An emergency stop and a reset button sit beside the doors of a production cell, outside its end wall. They need a holder on the corner post.

Take the post's inner face as x = 0, with x positive toward the doors, and the wall's outside as y = 0, positive outward.

- The post has an upright slot-8 T-slot in its inner face, at y = -22.5 mm.
- The end wall's bay next to this face is still open; the cover that it needs before anyone works beside the cell must leave room for the holder.
- Each button box is 68 × 68 mm and 53 mm deep; with its button the stop is 87 mm deep, and the reset 64 mm. It has two M6 lug holes, 86 mm apart vertically.
- The boxes face the operator, toward +x. The buttons must stay behind the cell's front, at x = 90 mm.
- The boxes stand clear of the wall, one above the other.
- The stop button may be struck with 250 N.
- Volume: 20 a year.

The post's slot faces into the cell while the boxes belong outside it, so the sheet has to step round the post. Two bends do that: a foot on the inner face, a 50 mm web back from the post, and a plate that stands out past the wall.

With the plate's front at x = -50 mm, the stop button ends at x = 37 mm and the reset at 14 mm, well behind the front. The box centres are at y = 42 mm, which leaves 8 mm to the wall, and 110 mm apart, which keeps the lugs clear of each other.

A 250 N blow bends the foot most at its screws: 250·64.5 = 16 N m on (220 - 13)·3²/6 = 310 mm³ gives 52 MPa, or about twice that if only the half behind the stop button works. 5052-H32 yields near 190 MPa, so 3 mm is enough. The bracket is 220 mm tall, laser cut with six holes, bent and anodised.

The plate's two outer corners stand 76 mm out from the wall, where square ones could cut someone who passes. They are therefore rounded to 10 mm, which leaves the plate whole behind the boxes, and the edges are deburred before anodising.

The model, in FreeCAD:

```python
"""Station bracket. Lies on a post's inner face, x = 0, and holds two button boxes outside the wall, y = 0."""

import FreeCAD as App
import Part
from FreeCAD import Vector
import math

GRID = 45
HALF = GRID / 2
STATION_PITCH = 110
STATION_BACK = 50
STATION_OUT = 42
STATION_T = 3
CLEAR = {3: 3.4, 4: 4.5, 5: 5.5, 6: 6.6, 8: 9, 10: 11}
X = Vector(1, 0, 0)
SIDES = (-1, 1)


def clear_holes(shape, places, d, depth):
    """Holes along +X from each place."""
    return shape.cut([Part.makeCylinder(CLEAR[d] / 2, depth, p, X) for p in places])


def rounded_face(corners):
    """Face in XY with square corners, each given as x, y and radius."""
    points = [Vector(x, y, 0) for x, y, r in corners]
    arcs = []
    for k, p in enumerate(points):
        r = corners[k][2]
        u = (points[k - 1] - p).normalize()
        v = (points[(k + 1) % len(points)] - p).normalize()
        arcs.append((p + u * r, p + (u + v) * (r * (1 - math.sqrt(0.5))), p + v * r))
    edges = []
    for k, (start, middle, end) in enumerate(arcs):
        if corners[k][2] > 0:
            edges.append(Part.Arc(start, middle, end).toShape())
        edges.append(Part.LineSegment(end, arcs[(k + 1) % len(arcs)][0]).toShape())
    return Part.Face(Part.Wire(edges))


STATION_FEET = [Vector(-STATION_T, -HALF, s * STATION_PITCH / 2) for s in SIDES]
STATION_BOXES = [Vector(-STATION_BACK - STATION_T, STATION_OUT, s * STATION_PITCH / 2) for s in SIDES]
STOP_BOX, STOP_PITCH = (68, 68, 53), 86

foot = -HALF - 12
top = STATION_OUT + STOP_BOX[1] / 2
section = rounded_face([
    (0, foot, 0),
    (0, 0, 2 * STATION_T),
    (-STATION_BACK, 0, STATION_T),
    (-STATION_BACK, top, 0),
    (-STATION_BACK - STATION_T, top, 0),
    (-STATION_BACK - STATION_T, -STATION_T, 2 * STATION_T),
    (-STATION_T, -STATION_T, STATION_T),
    (-STATION_T, foot, 0),
])
section.translate(Vector(0, 0, -STATION_PITCH))
bracket = section.extrude(Vector(0, 0, 2 * STATION_PITCH))

# the corners that stand out past the wall
corners = [e for e in bracket.Edges
           if e.CenterOfMass.y > top - 0.01 and abs(e.CenterOfMass.z) > STATION_PITCH - 0.01]
bracket = bracket.makeFillet(10, corners)

box_holes = [box + Vector(0, 0, s * STOP_PITCH / 2) for box in STATION_BOXES for s in SIDES]
bracket = clear_holes(bracket, STATION_FEET + box_holes, 6, STATION_T)

result = bracket
Part.show(result)
```
